Backbone of a robot's vertical axis, 200 a year. Millimetres from its mid-height (up positive), centreline and floor's front face.

- Carriage behind: M4 threads ±16 across, at -39 and -123; 3 mm dowels between them.
- Two rails, 12 wide, 200 long, centred at -20, ±32 across, seats 18 forward; M3 every 25.
- NEMA 23 motor behind, at 97: pilot 38.1, M4 on 47.14 square.
- Belt tensioner lies on the floor from -92 to -124, 40 wide: M4 at -104, ±15.5.
- End plates at ±129: M4 at ±42, 0 and 12 forward.
- Stops: M5 at 67.5 and -77.5. Sensor: M3 at 46, 17.8 ±4 right; its lead at 29.
- Motor cover behind: M3 at 1.5, ±20.
- Slide, 100 wide, passes 31 forward.
- Tool pushes up with 113 N, 126 ahead of the carriage.

Rails, end-plate screws and side walls all run lengthwise, so I extrude it in 6063 and saw it to 258 mm. Only the faces that must be true are then machined.

The section is a 6 mm floor with a solid rib under each rail. Beside each seat stands a shoulder 2 mm high; with the rail pushed against it, the fitter has nothing to measure. The outer rims rise to 30 mm, 1 mm short of the slide, and keep dirt off the rails. End-plate ports are part of the profile and only need tapping.

The tool's push turns the bed on its carriage: 113·126/84 = 170 N on one of the two pairs of M4 screws, which is little. Their heads are countersunk because the tensioner lies over the lower pair. The motor's pilot fits a bore of 38.15 mm, and its screws, like those of the stops and sensor, thread into the floor.

The model, in CadQuery:

```python
"""Z bed, lying on its back: x runs up the robot, y to the left and z forward, so UP here points out of the floor's front face."""

import cadquery as cq

BOTH = (-1, 1)


def grid(xs, ys):
    return [(x, y) for x in xs for y in ys]


def pair(half, middle=0):
    return (middle - half, middle + half)


def row(count, pitch, middle=0):
    return [middle + (k - (count - 1) / 2) * pitch for k in range(count)]


PITCH = {3: 0.5}
CORE = {3: 2.5, 4: 3.3}
CLEAR = {4: 4.5}
SUNK_HEAD = 2.24  # ISO 10642, times the thread
LEAD_IN = 0.5
SLIP = 0.02
BEAM_H = 445 - 50  # height of its middle
WEB = 6
CARRIAGE_Z = 31
MOTOR_HOLES = 23.57
MOTOR_PILOT = 38.1
BELT_PITCH = 3
TENSIONER_SCREW_Y = 15.5
POST_TEETH, GROOVE = 8, (2, 1.2)
POST_L = (POST_TEETH + 1) * BELT_PITCH - GROOVE[0]  # it ends where the belt's next teeth begin
STOP_SLEEVE_D = 14
OVERTRAVEL = 3
DATUM = (3, 2)  # width and height of the shoulders that line up rails and blocks
FLAG_L = 18
SENSOR_Y, SENSOR_WAY_D = -17.8, 12
RAIL_W, RAIL_PITCH, RAIL_TOP = 12, 25, 13  # MGN12
Z_MIDDLE_H = 476
END = 129
TRAVEL = (-80, 20)
MOTOR, IDLER, POST = 97, -104, 25
GAUGE, RAIL_L, RAIL_AT = 32, 200, -20
SEAT = CARRIAGE_Z - RAIL_TOP
RAIL_SCREWS = grid(row(RAIL_L // RAIL_PITCH, RAIL_PITCH, RAIL_AT), pair(GAUGE))
MOTOR_SCREWS = grid(pair(MOTOR_HOLES, MOTOR), pair(MOTOR_HOLES))
SENSOR_X = TRAVEL[1] + POST + FLAG_L / 2 - 1
SENSOR_SCREWS = grid([SENSOR_X - 7], pair(4, SENSOR_Y))
SENSOR_LEAD = (SENSOR_X - 24, SENSOR_Y)
Z_STOPS = [(end + POST + way * (POST_L / 2 + OVERTRAVEL + STOP_SLEEVE_D / 2), 0) for end, way in zip(TRAVEL, BOTH)]
BED_HALF = 50
RIM_IN = 47.5
RIB_IN = 26
X_CHEEK = (38.5, 45.5)
Z_RIM, Z_PORT_Y, Z_PORT_Z = 30, 42, (0, 12)
MOTOR_BOX_X = 11
MOTOR_BOX_TAB = 14
MOTOR_BOX_SCREW_Y = 20

CHEEKS_X = pair(sum(X_CHEEK) / 2, BEAM_H - Z_MIDDLE_H)
Z_BED_SCREWS, Z_BED_DOWELS = grid(CHEEKS_X, pair(16)), grid(CHEEKS_X, [0])
MOTOR_BOX_FOOT_SCREWS = grid([MOTOR_BOX_X - MOTOR_BOX_TAB + 4.5], pair(MOTOR_BOX_SCREW_Y))
PORTS = grid(pair(Z_PORT_Y), Z_PORT_Z)

# a rail's seat and the shoulder that it is pushed against
edge = GAUGE + RAIL_W / 2
half_section = [
    (BED_HALF, -WEB),
    (BED_HALF, Z_RIM),
    (RIM_IN, Z_RIM),
    (RIM_IN, SEAT - 1),
    (edge + DATUM[0], SEAT - 1),
    (edge + DATUM[0], SEAT + DATUM[1]),
    (edge, SEAT + DATUM[1]),
    (edge, SEAT),
    (RIB_IN, SEAT),
    (RIB_IN, 0),
]

bed = (
    cq.Workplane("YZ")
    .polyline(half_section + [(-y, z) for y, z in reversed(half_section)])
    .close()
    .pushPoints(PORTS)
    .circle(CORE[4] / 2)
    .extrude(END, both=True)
    .pushPoints(grid(pair(BED_HALF), (4, 20)))
    .rect(1.2, 1.5)
    .extrude(END, both=True, combine="cut")
)

# blind threads for the rail, with the core drilled three pitches deeper
bed = (
    bed.copyWorkplane(cq.Workplane("XY", origin=(0, 0, SEAT)))
    .pushPoints(RAIL_SCREWS)
    .hole(3, 8)
    .pushPoints(RAIL_SCREWS)
    .hole(CORE[3], 8 + 3 * PITCH[3])
)

# holes through the floor: motor, tensioner, home sensor, stops, cheeks and motor box
bed = (
    bed.copyWorkplane(cq.Workplane("XY"))
    .pushPoints(MOTOR_SCREWS + grid([IDLER], pair(TENSIONER_SCREW_Y)))
    .hole(4)
    .pushPoints(SENSOR_SCREWS + MOTOR_BOX_FOOT_SCREWS)
    .hole(3)
    .pushPoints([SENSOR_LEAD])
    .hole(SENSOR_WAY_D)
    .pushPoints(Z_STOPS)
    .hole(5)
    .pushPoints(Z_BED_SCREWS)
    .cskHole(CLEAR[4], SUNK_HEAD * 4, 90)
)

# motor pilot and dowel holes, with their lead-ins at the back
pilot_d = MOTOR_PILOT + 0.05
dowel_d = 3 + SLIP
back = cq.Workplane(cq.Plane(origin=(0, 0, -WEB), xDir=(1, 0, 0), normal=(0, 0, -1)))
bed = (
    bed.copyWorkplane(back)
    .pushPoints([(MOTOR, 0)])
    .cskHole(pilot_d, pilot_d + 2 * LEAD_IN, 90)
    .pushPoints(Z_BED_DOWELS)
    .cskHole(dowel_d, dowel_d + 2 * 0.3, 90)
)

# threads in both ends of the ports
PORT_THREAD = 11
for x in (END, -END + PORT_THREAD):
    bed = bed.copyWorkplane(cq.Workplane("YZ", origin=(x, 0, 0))).pushPoints(PORTS).hole(4, PORT_THREAD)

result = bed
```
